Where the mains cord leaves a blower's handle it must not bend sharply. Design the sleeve that prevents this. z = 0 is the handle's outer face, and z runs out along the cord.

The cord is 6.4 mm in diameter and is threaded through by hand. The handle's two halves close round the sleeve in a hole of 12 mm diameter. The wall there is 2.6 mm thick. Inside is a round space of 9 mm radius, free back to z = −14 mm. The sleeve must stay put when the cord is pulled sideways or swung round. A separate clamp takes the pull along the cord.

It sees daily bending, dust, sun and 0 to 40 °C. One goes on each of 100,000 tools a year.

Bending should spread along the cord, so the sleeve must be soft and grow more flexible toward its end. I mould it in TPE, over a core pin, with the mould split along the axis.

It stands 42 mm out of the handle. Past its collar the outside tapers from 12 to 9.6 mm, and the wall from about 2.3 to 1.5 mm.

A 12 mm neck fills the hole. A 16 mm flange on each side of the wall stops it moving in or out. The handle's halves close over the neck, so no fastener is needed. The inner flange is 2.4 mm thick and ends at z = −5.1 mm, well inside the free space.

The bore widens from 6.6 mm at the tip to 7.6 mm inside the handle. The cord threads through easily, and the core pin draws out.

The part in CadQuery (millimetres):

```python
"""Cord guard."""

import cadquery as cq

CORD_D = 6.4
GUARD_NECK = 12
GUARD_FLANGE = 16
GUARD_L = 42


def turned(profile, rounds=()):
    """A profile of (radius, z) revolved about z; rounds lists (corner, radius)."""
    section = cq.Sketch().polygon(profile + profile[:1])
    for corner, radius in rounds:
        r, z = profile[corner]
        section = (
            section.reset()
            .vertices(cq.selectors.NearestToPointSelector((r, z, 0)))
            .fillet(radius)
        )
    return (
        cq.Workplane("XZ")
        .placeSketch(section.reset())
        .revolve(360, (0, 0, 0), (0, 1, 0))
    )


GUARD_BORE = [(CORD_D / 2 + 0.1, GUARD_L), (CORD_D / 2 + 0.6, -5.2)]

neck, flange = GUARD_NECK / 2, GUARD_FLANGE / 2
skin = [
    (flange, -5.1),
    (flange, -2.7),
    (neck, -2.6),
    (neck, 0.2),
    (flange, 0.3),
    (flange, 3),
    (neck, 4),
    (CORD_D / 2 + 1.6, GUARD_L - 0.1),
]

result = turned(skin + GUARD_BORE, [(5, 1.2), (6, 2), (7, 0.6)])
```
